On each side of a robot's neck a cowl covers the shoulder's motor barrel and the gap above it. From the barrel's axis and the robot's middle: the barrel is 82 mm across, with an M4 thread at front and back 80.5 mm out, and a foot 56 mm deep under it from 54.5 to 85 mm; the chest's shells leave a 91 mm round opening about it, which has no top, as they end 6 mm above the axis in front and 17 mm below it behind; the turning shoulder begins at 101 mm. The neck's hinge lies 92 mm higher, with end caps 50 mm across that reach 55 mm out, and a neck cover ends at 25 mm. Before and behind the neck a plate reaches 47 mm out, from 7 to 43 mm above the barrel's axis, with 84 mm between the two. The cowl only has to bear a hand's push, and 60 are needed a year.

The barrel leaves 4.5 mm inside the shells' opening, so the cowl's sleeve is 89 mm outside with a wall of 3.2 mm. It runs from 47.5 to 99.5 mm and ends 1.5 mm short of the turning shoulder.

The foot would stop a closed sleeve. I open the underside over 60 mm up to 88 mm out and close the ring only beyond that, so the cowl slides on from the shoulder's end. Two M4 screws hold it, each on a small pad, so that it seats on two spots and not on the whole print.

Above the sleeve a hollow wedge with walls of at least 1.6 mm rises toward the neck, with a 53 mm round cut for the hinge's cap. Two small slots lie beside the neck's cover, and a groove runs along front and back. Such a shape suits PA12 powder printing. Front and back match, so one cowl serves both sides.

CAD program (FreeCAD, mm):

```python
"""Shoulder cowl. The left one; the right one is the same, turned round.

x counts from the robot's middle and z from the floor; the barrel's axis lies along x at z = 1424. The front is -y.
"""

import FreeCAD as App
import Part
from FreeCAD import Vector

SHOULDER_Z = 1424
NECK_Z = 1516
SHOULDER_X = 198
CLEARANCE = 4.3  # M4
COUNTERBORE = 8
WALL = 2.5  # printed covers
FAR = 400  # a cut that runs right through
X, Y, Z = Vector(1, 0, 0), Vector(0, 1, 0), Vector(0, 0, 1)

SPLINE_PILOT = 1
BARREL = 82
SIDE_Z = 53 + (8 + SPLINE_PILOT) / 2  # the radial holes in the web
NECK_CHEEK_D = 50
BRIDGE_X = 86
PITCH_FACE = SHOULDER_X - 60
COWL_R, COWL_X = 44.5, (47.5, 99.5)
COWL_EDGE = [(26, 1458), (26, 1494), (58, 1505), (COWL_X[1], 1473), (COWL_X[1], 1458)]
COWL_GROOVE = [(41.2, 12), (39.4, 17), (50, 17), (50, 12)]  # y, height over the axis
COWL_HALF, COWL_SLOT = (41, 12), (33, 31, 1467)  # at its foot and its ridge; the slot beside the neck's cover: x, y, floor


def both(size):
    return (-size, size)


def post(d, z0, z1, origin, way):
    """A cylinder from z0 to z1, counted from origin along way."""
    return Part.makeCylinder(d / 2, z1 - z0, origin + way * z0, way)


def posts(spots, d, z0, z1):
    return [post(d, z0, z1, origin, way) for origin, way in spots]


def block(xs, ys, zs):
    return Part.makeBox(xs[1] - xs[0], ys[1] - ys[0], zs[1] - zs[0], Vector(xs[0], ys[0], zs[0]))


def prism(corners, way):
    return Part.Face(Part.makePolygon(corners + corners[:1])).extrude(way)


foot, ridge = COWL_HALF
x, y, floor = COWL_SLOT
axis = Vector(0, 0, SHOULDER_Z)
cowl_spots = [(Vector(PITCH_FACE - SIDE_Z, side * BARREL / 2, SHOULDER_Z), Vector(0, side, 0)) for side in (1, -1)]


def wedge(wall):
    edge = [Vector(u - wall * (u > 90) - wall * (u < 30), -FAR, w - wall) for u, w in COWL_EDGE]
    roof = [(-foot + wall, 1430), (foot - wall, 1430), (foot - wall, 1461),
            (ridge - wall, 1506), (wall - ridge, 1506), (wall - foot, 1461)]
    return prism(edge, Y * (2 * FAR)).common(prism([Vector(0, v, w) for v, w in roof], X * FAR))


def neck(more):
    return post(NECK_CHEEK_D + 3 + 2 * more, 0, 57 + more, Vector(0, 0, NECK_Z), X)


def slots(more):
    return [post(7 + 2 * more, floor - more, NECK_Z, Vector(x, side * y, 0), Z) for side in (-1, 1)]


cowl = post(2 * COWL_R, COWL_X[0], COWL_X[1], axis, X)
cowl = cowl.fuse([wedge(0), block(COWL_X, both(foot - 6), (SHOULDER_Z + 15, 1459))]).removeSplitter()

barrel = post(BARREL + 0.6, 0, 130, axis, X).cut(posts(cowl_spots, 10, 0.05, 2))  # it bears on a pad at each screw
cowl = cowl.cut([neck(0), barrel])

room = wedge(WALL).common(block((0, FAR), both(foot - 6 - WALL), (0, NECK_Z)))
room = room.cut([neck(WALL)] + slots(2))
cowl = cowl.cut([room] + slots(0))

cowl = cowl.cut(block((0, BRIDGE_X + 2), both(30), (1360, SHOULDER_Z - 20)))

# Clearance holes, and above them a counterbore that takes the head
cowl = cowl.cut(posts(cowl_spots, CLEARANCE, -0.5, 2.5))
cowl = cowl.cut(posts(cowl_spots, COUNTERBORE, 2, 5))

cowl = cowl.cut([prism([Vector(58, side * v, SHOULDER_Z + w) for v, w in COWL_GROOVE], X * 30) for side in (-1, 1)])

result = cowl.removeSplitter()
Part.show(result)
```
